- An underwater vehicle's electronics tube lies in rubber-lined saddles. This part stops it from sliding or turning when someone pulls off an end cover with the tube still in place.
- Below: a 12 mm thick plastic plate with a 16 mm through-hole.
- Above: the anodised aluminium tube, 130 mm in diameter, its lowest line 9 mm over the plate. Directly above the hole it has a round blind seat, 12.2 mm across and 2.2 mm deep.
- The tube is lowered onto the part from above and later clamped down.
- Load: about 200 N along the tube, from the drag of the cover's seals.
- Sea water, with no access once the tube is in. 30 a year.

Plate and tube already close the space above and below, so the key needs no fastener: it drops into the plate and the tube shuts it in. That makes it a plain stepped peg, turned from acetal bar. Acetal does not corrode and will not scratch through the tube's anodising.

- The shank is 15.9 mm for the 16 mm hole and as long as the plate is thick, with a 1 mm lead-in.
- A 24 mm collar, 8 mm high, rests on the plate. It stays 1 mm below the tube, so the saddles and not the key carry the hull.
- The 12 mm tip enters the seat by 2 mm and keeps 0.2 mm from its floor. A small chamfer helps it find the seat as the tube comes down.

The tip's 0.4 mm chamfer leaves 1.6 mm of its entry to bear. At 200 N that is about 12 × 1.6 = 19 mm², which is 10.4 MPa and light for acetal.

The part in FreeCAD (millimetres):

```python
"""Hull key. Stands in the bottom plate and enters a seat in the tube, so that both ends of the hull come off in place."""

import FreeCAD as App
import Part
from FreeCAD import Vector

PLATE_T = 12
LEAD_IN = 1
BOTTOM_Z = 12
FLOOR_Z = BOTTOM_Z + PLATE_T
HULL_Z = 98
HULL_D = 130
HULL_KEY = (16, 24, 12)
HULL_KEY_SUNK = 2


def section(*points):
    """The half section of a turned piece: (r, z), or (r, z, chamfer)."""
    corners = []
    for before, point, after in zip(points[-1:] + points[:-1], points, points[1:] + points[:1]):
        here = Vector(point[0], 0, point[1])
        if len(point) > 2:
            corners += [here + (Vector(p[0], 0, p[1]) - here).normalize() * point[2] for p in (before, after)]
        else:
            corners.append(here)
    return Part.Face(Part.makePolygon(corners + corners[:1]))


(shank, collar, tip), under = (d / 2 for d in HULL_KEY), HULL_Z - HULL_D / 2 - FLOOR_Z
key = section((0, -PLATE_T), (shank - 0.05, -PLATE_T, LEAD_IN), (shank - 0.05, 0), (collar, 0), (collar, under - 1, LEAD_IN), (tip, under - 1),
              (tip, under + HULL_KEY_SUNK, 0.4), (0, under + HULL_KEY_SUNK)).revolve(Vector(0, 0, 0), Vector(0, 0, 1), 360)

result = key
Part.show(result)
```
